A drone's camera ball tilts between two cheeks. This is its rear shell. The origin is the ball's centre, x points aft and y along the tilt axis.

The front shell has a radius of 53 mm, is cut flat at y ±33.5, and meets this one at x 0. It has M2.5 threads along x at z ±46. Between y 4.5 and 29 on each side, its lip of 51.2 mm outer radius reaches into this shell as far as x 2. The cheeks' rims are at y ±34.5; within 35 mm of the tilt axis the cheeks are hollow to y ±40, and only the yoke passes there. A seal cup with a 21.8 mm barrel enters each flat on the tilt axis. Behind x 0, cameras and drive stay within 40 mm of the centre and 31 mm to each side, except for a 3 mm shaft that reaches y 31.5 at x 20, z 0.

The yoke's arms are 18 mm high, run aft through the tilt axis from x −32, and have their inner faces at y ±36. The ball must be stopped mechanically just outside its range of 20° up to 115° down. The drive can stall at 0.55 N m. It works in rain and wind. Make 60 a year.

Rain, wind and little load call for a light closed shell, so it is powder printed in PA12 with a 1.5 mm wall. It carries on the front shell's 53 mm radius and its flats, which leaves 1 mm to each cheek's rim. Half of a 22 mm hole in each flat takes the seal cup.

Two bosses at z ±46 pass the M2.5 screws from behind. The heads sit in 5.2 mm bores on 4 mm of nylon.

The tilt stop is a 5 mm peg on one flat, 32 mm from the axis. It stands 4 mm out and so overlaps the yoke's arm by 1.5 mm. Peg and arm together take up 2 × asin(11.5 / 32) = 42° of the half turn. The 138° left is 1.5° more than the range at each end. A stall pushes with 0.55 / 0.030 = 18 N, which gives about 5 MPa at the peg's root. The flat is thickened to 2.5 mm behind it.

The part in build123d (millimetres):

```python
"""Ball back."""

import math
from build123d import *

TILT_RANGE = (-115, 20)
BALL_R = 53
BALL_FLAT = 33.5
BALL_WALL = 1.5
BEZEL_X = -49
SEAL_CUP = (22, 25, 1)
BALL_SCREW_Z = 46
TILT_STOP = (32, 5)
SUB = Mode.SUBTRACT
X = Vector(1, 0, 0)
Y = Vector(0, 1, 0)


def block(x0, x1, y0, y1, z0, z1, r=0, about=Axis.Z):
    """A box between those faces, its edges along one axis rounded."""
    (x0, x1), (y0, y1), (z0, z1) = sorted((x0, x1)), sorted((y0, y1)), sorted((z0, z1))
    box = Solid.make_box(x1 - x0, y1 - y0, z1 - z0, Plane((x0, y0, z0)))
    return box.fillet(r, box.edges().filter_by(about)) if r else box


def peg(start, way, d, length):
    return Solid.make_cylinder(d / 2, length, Plane(start, z_dir=way))


def ball(wall, front=BEZEL_X):
    return Solid.make_sphere(BALL_R - wall, Plane.XZ.rotated((0, 100, 0))) & block(front + wall, 60, -BALL_FLAT + wall, BALL_FLAT - wall, -60, 60)


stop = math.radians(-sum(TILT_RANGE) / 2)
at = Vector(TILT_STOP[0] * math.sin(stop), BALL_FLAT - 1, TILT_STOP[0] * math.cos(stop))
with BuildPart() as shell:
    add(ball(0) & block(0, 60, -60, 60, -60, 60))
    add(ball(BALL_WALL).cut(*[peg((-1, 0, side * BALL_SCREW_Z), X, 7.5, 40) for side in (-1, 1)], peg(at, -Y, 2 * TILT_STOP[1], 1.5)), mode=SUB)
    add(peg(at, Y, TILT_STOP[1], 5))  # meets the yoke's arm just beyond each end of the tilt
    add([peg((0, -40, 0), Y, SEAL_CUP[0], 80)] + [peg((-1, 0, side * BALL_SCREW_Z), X, 2.9, 6).fuse(peg((4, 0, side * BALL_SCREW_Z), X, 5.2, 40)) for side in (-1, 1)], mode=SUB)

result = shell.part
```
